A 120 W transformer needs a carrier for its windings and pins. Datum: board face (z) and core axis; mm.

- Ferrite core: x ±11, y ±16, from z 1. Its yokes are notched from both ends of x, 19 wide at x 11 and 6 wide at x 7.2. Round leg 13.4 across in a round window 27.5 across, z 5.5 to 21.5, open 19 wide toward both ends of x.
- Windings with tape: 5.1 thick, 12.8 long.
- Board holes for nine 1 mm pins: x −16 at y 0, ±3.8 and ±11.4; x 20 at y ±3.8 and ±11.4.
- Wire ends, up to 1.2 thick, run from the coil to the pins and are wrapped round them between z 1.2 and 2.8, then soldered. The pins must not loosen in that heat.
- The core halves slide on from above and below after winding.
- Output wires end at x 20, mains wires at x −16.
- Yearly need: 200,000.

Soldering heat at the pins decides the material. A thermoplastic can soften there and let a pin lean; bakelite does not melt. It is moulded round the pins, which sit 2.8 mm deep in it.

The bore is 13.8 mm at its tighter end, 0.2 mm clear of the leg all round. The tube is 1.25 to 1.4 mm thick and leaves 5.15 mm up to the flange's rim for the 5.1 mm of windings. The flanges are 26.9 mm across in the 27.5 mm window, and the length of 15.6 mm leaves 0.4 mm between the yokes.

The lower flange runs out through the core's openings as a plate 18 mm wide and carries a pin rail at each end. Four feet hold the rails 2.9 mm off the board, which makes room for the wrapped wires. Windows in the flange let the wire ends drop clear of the core's notched yoke and run out to their pins. Two slides form the winding room.

The model, in CadQuery:

```python
"""Bobbin. It is moulded round its pins, whose seats are left free."""

import math

import cadquery as cq

CORE_H = 12.5
CORE_YOKE = 4.5
CORE_Z = 1
CORE_MOUTH = 19
BOBBIN_BORE, BOBBIN_WALL, BOBBIN_FLANGE = 13.8, 1.3, 26.9
BOBBIN_Z = CORE_Z + CORE_YOKE
BOBBIN_L = 2 * (CORE_H - CORE_YOKE) - 0.4
COIL_Z, COIL_L = BOBBIN_Z + BOBBIN_WALL + 0.1, BOBBIN_L - 2 * (BOBBIN_WALL + 0.1)
PIN_ROWS, PIN_PITCH, PIN_RAIL, STANDOFF, FOOT_D = (-16, 20), 7.6, (4.6, 27), 2.9, 2
END_WINDOW = (-2 * PIN_ROWS[0] - PIN_RAIL[0], 11)
PIN_D = 1
PIN_IN = 5.7
DRAFT = math.tan(math.radians(1))


def pole_places(poles, pitch):
    return [(k - (poles - 1) / 2) * pitch for k in range(poles)]


def transformer_pins():
    """Two rows of four, and a ninth that joins the primary's halves and keys the transformer."""
    return [(x, y) for x in PIN_ROWS for y in pole_places(4, PIN_PITCH)] + [(PIN_ROWS[0], 0)]


bore, rim, top = BOBBIN_BORE / 2, BOBBIN_FLANGE / 2, BOBBIN_Z + BOBBIN_L
tube, ledge = bore + BOBBIN_WALL + 0.1, BOBBIN_Z + BOBBIN_WALL - 0.1

plate = (
    cq.Workplane("XY", origin=(0, 0, BOBBIN_Z))
    .moveTo(sum(PIN_ROWS) / 2, 0)
    .rect(PIN_ROWS[1] - PIN_ROWS[0], CORE_MOUTH - 1)
    .moveTo(0, 0)
    .circle(tube)
    .extrude(ledge - BOBBIN_Z)
)
spool = (
    cq.Workplane("XZ")
    .polyline([(bore + 0.15, BOBBIN_Z), (rim, BOBBIN_Z), (rim, ledge), (tube, COIL_Z), (tube, COIL_Z + COIL_L),
               (rim, top - BOBBIN_WALL + 0.1), (rim, top), (bore, top)])
    .close()
    .revolve(360, (0, 0, 0), (0, 1, 0))
)
bobbin = plate.union(spool)

# windows for the windings' ends
floor = cq.Workplane("XY", origin=(0, 0, BOBBIN_Z))
windows = (
    floor.rect(*END_WINDOW).extrude(COIL_Z - BOBBIN_Z)
    .cut(floor.circle(tube).extrude(COIL_Z - BOBBIN_Z))
)
bobbin = bobbin.cut(windows)

# pin rails on four feet
inset = 2 * (ledge - STANDOFF) * DRAFT
rail = (
    cq.Workplane("XY", origin=(0, 0, STANDOFF))
    .rect(PIN_RAIL[0] - inset, PIN_RAIL[1] - inset)
    .workplane(offset=ledge - STANDOFF)
    .rect(*PIN_RAIL)
    .loft(ruled=True)
)
foot = cq.Workplane(obj=cq.Solid.makeCone(FOOT_D / 2 - STANDOFF * DRAFT, FOOT_D / 2, STANDOFF))
for x in PIN_ROWS:
    bobbin = bobbin.union(rail.translate((x, 0, 0)))
    for y in (-PIN_PITCH, PIN_PITCH):
        bobbin = bobbin.union(foot.translate((x - FOOT_D / 2, y, 0)))

pins = cq.Workplane("XY").pushPoints(transformer_pins()).circle(PIN_D / 2).extrude(PIN_IN)
result = bobbin.cut(pins)
```
